- First piece of a survey drone's left wing, between the body and the next wing piece.
- Datum: main spar axis at the body's flat side wall; distances in mm out, aft and up.
- Spars: carbon tubes of 14 mm at the datum and 10 mm at 75 aft. Both run straight through and carry the wing's bending.
- Outline: four-digit section, 12.5% thick, 3% camber at 40% chord, chord plane 6 below the datum. At the body it runs from 78 ahead to 205 aft. At the next piece, 113 out, it runs from 70 ahead to 195 aft.
- Leads: motor lead with 11 mm plug, 29.5 ahead, rising from 7.5 to 3.5 below, a servo lead above it; another servo lead 47.5 aft, at datum height.
- Load: air pressure of about 330 Pa at 3 g, hands, and a twist of up to 3.8 N m. The twist comes from a rotor further out on this wing, which lifts with up to 24 N at 158 ahead.
- Sun, up to 35 °C.
- Every gram counts. 60 a year.

The spars carry the bending, so this piece has to hold the wing's shape and carry the rotor's twist. Its closed skin does that well, even without the tail behind the last upright web, where it is unsupported over 42 to 52 mm: round the other 5700 mm² or so at the narrow end, the shear is 3800 / (2 × 5700 × 0.4) = 0.8 MPa, a third of what buckles a flat strip 26 mm wide. That allows a skin one printed bead thick: 0.4 mm of ASA, which stands sunlight.

So thin a skin dents and buckles if it is left wide. Ten upright webs, 18 to 26 mm apart, hold it, and two of them carry the spar sleeves. The skin behind the last one is the easiest to dent; one more web, 175 aft, would about halve its width. The piece is printed standing on its 0.9 mm outer rib, so skin and webs all rise straight from the bed. With its 283 mm chord it is turned 38° to lie across the bed.

At the body the skin, sleeves and spar webs widen to 1.8 mm, because a 0.4 mm edge gives adhesive too little to hold. The spar bores have 0.2 mm of clearance and a chamfered mouth.

Besides the two spar bores, the rib has five holes. The one on the motor lead's line is 16 mm wide and passes the 11 mm plug.

CAD program (CadQuery, mm):

```python
"""Left wing root.

x runs out from the aircraft's middle, y aft, and z up from the chord plane; the brief's datum is at (80, 405, 6).
At the end the piece is turned 38 degrees about x, to lie across the printer's bed.
"""

import math
import cadquery as cq

SKIN = 0.4
RIB = 0.9
CENTRE_LAND = 1.8  # a skin thickens to this at a bonded seam
EDGE_R = 0.6  # trailing edges
SLIDE = 0.2  # on diameter, round rods and tubes
LEAD_IN = 0.5  # chamfer of the mouth of a rod's bore
BED_TURN = 38  # the deepest wing segments lie across the printer's bed
POD_HALF = 80
LEADING, TRAILING = (321.5, 4), (617, -5)  # y at x = 0, sweep
THICKNESS, CAMBER = 0.125, 0.03  # shares of the chord
ROOT_SEAM = 193
SPAR_Z, SPARS = 6, [(405, 14), (480, 10)]  # y, diameter
PANEL_WEBS = (386, 424, 443, 462)
CENTRE_WEBS = (365, *PANEL_WEBS, 505, 530, 556)
MOTOR_DUCT_Y, MOTOR_DUCT_Z, SERVO_DUCT_Y = 375.5, 4.5, 452.5
FAR = 1500


def swept(line, x):
    return line[0] + x * math.tan(math.radians(line[1]))


def foil_point(leading, trailing, q):
    """A point of the four-digit section: q runs from 1 at the upper trailing edge through 0 at the nose to -1."""
    chord, t = trailing - EDGE_R - leading, q * q
    half = 5 * THICKNESS * chord * (0.2969 * abs(q) - 0.126 * t - 0.3516 * t**2 + 0.2843 * t**3 - 0.1036 * t**4) + EDGE_R * t
    mean = CAMBER * chord * (1 - ((t - 0.4) / (0.4 if t < 0.4 else 0.6)) ** 2)
    return cq.Vector(0, leading + chord * t, mean + math.copysign(half, q))


def foil_section(x, inset=0):
    """The section at x; with an inset, the room inside it, which ends where the skins nearly meet."""
    leading, trailing = swept(LEADING, x), swept(TRAILING, x)
    end = math.sqrt(1 - (inset - 0.1) / (1.17 * THICKNESS * (trailing - leading))) if inset > 0 else 1
    shares = [(math.sin(math.pi * k / 24) + k / 12) / 2 for k in range(-12, 13)]
    points = []
    for q in (-end * share for share in shares):
        run = (foil_point(leading, trailing, q - 1e-4) - foil_point(leading, trailing, q + 1e-4)).normalized()
        points.append(foil_point(leading, trailing, q) + cq.Vector(x, -run.z * inset, run.y * inset))
    skin = cq.Edge.makeSpline(points, parameters=shares)
    if inset:
        closing = cq.Edge.makeLine(points[-1], points[0])
    else:
        tail = (points[0] + points[-1]) * 0.5 + cq.Vector(0, 0.85 * EDGE_R, 0)
        closing = cq.Edge.makeThreePointArc(points[-1], tail, points[0])
    return cq.Wire.assembleEdges([skin, closing])


def foil_loft(stations):
    """A body through sections, each given by its x and inset."""
    return cq.Workplane(obj=cq.Solid.makeLoft([foil_section(x, inset) for x, inset in stations], True))


# The room has a rib at its outer end and is open at the inner one
room = foil_loft(
    [
        (ROOT_SEAM - RIB, SKIN),
        (POD_HALF + 2 * CENTRE_LAND + 0.1, SKIN),
        (POD_HALF + CENTRE_LAND - 0.1, CENTRE_LAND),
        (POD_HALF - 1, CENTRE_LAND),
    ]
)

# Upright webs along the span, one of them at each spar
web_places = [y for y, _ in SPARS] + list(CENTRE_WEBS)
room = room.cut(cq.Workplane("XY").pushPoints([(0, y) for y in web_places]).box(2 * FAR, SKIN, 80))

# A sleeve for each spar, and a wide foot on its sleeve and web, where the segment is bonded
foot = [(CENTRE_LAND, -2), (CENTRE_LAND, CENTRE_LAND), (SKIN / 2, 2 * CENTRE_LAND)]
for y, d in SPARS:
    bore_r = (d + SLIDE) / 2
    sleeve = cq.Workplane("YZ", origin=(-100, y, SPAR_Z)).circle(bore_r + SKIN).extrude(1000)
    sleeve_foot = (
        cq.Workplane("XY", origin=(POD_HALF, y, SPAR_Z))
        .polyline([(-2, 0), *((h, bore_r + wall) for wall, h in foot), (2 * CENTRE_LAND, 0)])
        .close()
        .revolve(360, (0, 0, 0), (1, 0, 0))
    )
    web_foot = (
        cq.Workplane("XY", origin=(POD_HALF, y, 0))
        .polyline([(h, side * wall / 2) for side in (1, -1) for wall, h in foot[::side]])
        .close()
        .extrude(40, both=True)
    )
    room = room.cut(sleeve).cut(sleeve_foot).cut(web_foot)

segment = foil_loft([(POD_HALF, 0), (ROOT_SEAM, 0)]).cut(room)

# Bores that the spars enter at the inner end, with chamfered mouths
for y, d in SPARS:
    bore_r = (d + SLIDE) / 2
    bore = (
        cq.Workplane("XY", origin=(POD_HALF, y, SPAR_Z))
        .polyline([(-LEAD_IN, 0), (-LEAD_IN, bore_r + 2 * LEAD_IN), (LEAD_IN, bore_r), (200, bore_r), (200, 0)])
        .close()
        .revolve(360, (0, 0, 0), (1, 0, 0))
    )
    segment = segment.cut(bore)

# Holes through the rib, between its webs; leads and their plugs pass two of them, and the others save weight
for y, z, d in [
    (MOTOR_DUCT_Y, MOTOR_DUCT_Z, 16),
    (433.5, 7, 16),
    (SERVO_DUCT_Y, 7, 16),
    (495, 6.5, 14),
    (517.5, 5.5, 12),
]:
    segment = segment.cut(cq.Workplane("YZ", origin=(ROOT_SEAM - 2, y, z)).circle(d / 2).extrude(4))

result = segment.rotate((0, 0, 0), (1, 0, 0), BED_TURN)
```
